An unmanned aircraft's right aileron turns 20 degrees each way on a 2.5 mm rod. This part is its outer surface, and it must carry the twist from a single control horn to both ends.

Datum: hinge line, at the horn.
- The opening in the wing runs from 362 mm inboard to 338 mm outboard. The wing's trailing edge is 44 mm aft.
- The wing is 12.5 to 13.1 mm deep at the hinge. A fixed web stands 7.5 mm ahead.
- Fixed hinge lugs reach the rod from ahead: 1.5 mm thick at 132 inboard and 143 outboard, and 2.5 mm thick at 14.75 inboard. They reach up to 4 mm behind the rod.
- The horn is 2.5 mm thick and enters from below, 5 to 20 mm aft.
- Eight ribs, 1.5 mm thick, are bonded inside the skin: one flush with each end, and one flush with each side of every lug's opening.
- The servo can put 0.92 N m on the horn.
- 60 a year, outdoors.

A closed tube is the lightest way to carry twist, so I wrap one sheet round the nose and bond its two edges together at the trailing edge. The sheet is 0.3 mm phenolic laminate with its weave at 45 degrees, the direction in which it resists shear. It is cut flat on the laser with all its openings and formed hot.

The wing's depth hardly changes along the hinge, so one section serves the whole 697 mm, with 1.5 mm free at each end. The nose has a 6.2 mm radius about the rod. It therefore keeps 1.3 mm from the web at every angle. Two flat flanks run back to an edge 0.7 mm thick.

Three notches, 3.5 mm wide, let the lugs in. They reach 5 mm behind the rod, past the largest lug. Each one cuts through the nose, so the tube is open there and the skin alone would lose its shape. The ribs on both sides of the notch hold the flanks, which carry the twist across the 3.5 mm. With half of the servo's 0.92 N m going each way from the horn, they bend to about 50 MPa, which the laminate bears. The skin must not be loaded before these ribs are bonded in. The horn's slot is in the lower flank only, 2.7 mm wide, so the upper flank stays whole there.

CAD program (OpenSCAD, mm):

```openscad
// Aileron skin right.

$fn = 96;

GLUE = 0.1;  // bond line
RIB_T = 1.5;
PANEL_RIBS = [100, 199, 430, 705, 901];
WALL = 2.5;
FLAP_CHORD = 44;
FLAP_SKIN = 0.3;
FLAP_GAP = 0.5;
FLAP_NOTCH = 5;  // the notches for the hinges' lugs reach so far behind the rod
END_GAP = 1.5;
LUG_GAP = 1;
AILERON_X = [200, 900];
AILERON_R = 6.2;
AILERON_HORN_X = 562;
AILERON_LUGS = [PANEL_RIBS[2], PANEL_RIBS[3]];
HORN_T = 2.5;
HORN_TONGUE = [5, 20];
BAY_X = [-16, 48];
eps = 0.01;

// The box between three pairs of limits.
module slab(x, y, z) {
    translate([x[0], y[0], z[0]])
        cube([x[1] - x[0], y[1] - y[0], z[1] - z[0]]);
}

// Of the flanks, which run from the round nose to the trailing edge.
function flap_lean(radius) = asin((radius - FLAP_SKIN - GLUE / 2) / FLAP_CHORD);

// A round nose about the hinge, and two flanks that run aft to the end.
module flap_section(radius, inset = 0, end = FLAP_CHORD) {
    lean = flap_lean(radius);
    r = radius - inset;
    high = (r - end * sin(lean)) / cos(lean);
    nose = [for (i = [0:$fn])
        let (a = 90 - lean + i * (180 + 2 * lean) / $fn)
        r * [cos(a), sin(a)]];
    polygon(concat(nose, [[end, -high], [end, high]]));
}

function lug_notch(x) = [x - RIB_T / 2 - LUG_GAP, x + RIB_T / 2 + LUG_GAP];

AILERON_ENDS = [
    AILERON_X[0] + END_GAP - AILERON_HORN_X,
    AILERON_X[1] - END_GAP - AILERON_HORN_X
];
AILERON_NOTCHES = [
    lug_notch(AILERON_LUGS[0] - AILERON_HORN_X),
    [BAY_X[0] - FLAP_GAP, BAY_X[0] + WALL + FLAP_GAP],
    lug_notch(AILERON_LUGS[1] - AILERON_HORN_X)
];

// One sheet round the nose, with a notch for each lug and a slot for the horn;
// its two edges are bonded to each other.
module flap_skin(radius, ends, notches) {
    difference() {
        translate([ends[0], 0, 0])
            rotate([90, 0, 90])
                linear_extrude(height = ends[1] - ends[0])
                    difference() {
                        flap_section(radius);
                        flap_section(radius, FLAP_SKIN, FLAP_CHORD + eps);
                    }
        for (xs = notches)
            slab(xs, [-10, FLAP_NOTCH], [-10, 10]);
        slab([-HORN_T / 2 - GLUE, HORN_T / 2 + GLUE],
             [HORN_TONGUE[0] - GLUE, HORN_TONGUE[1] + GLUE],
             [-10, 0]);
    }
}

mirror([1, 0, 0])
    flap_skin(AILERON_R, AILERON_ENDS, AILERON_NOTCHES);
```
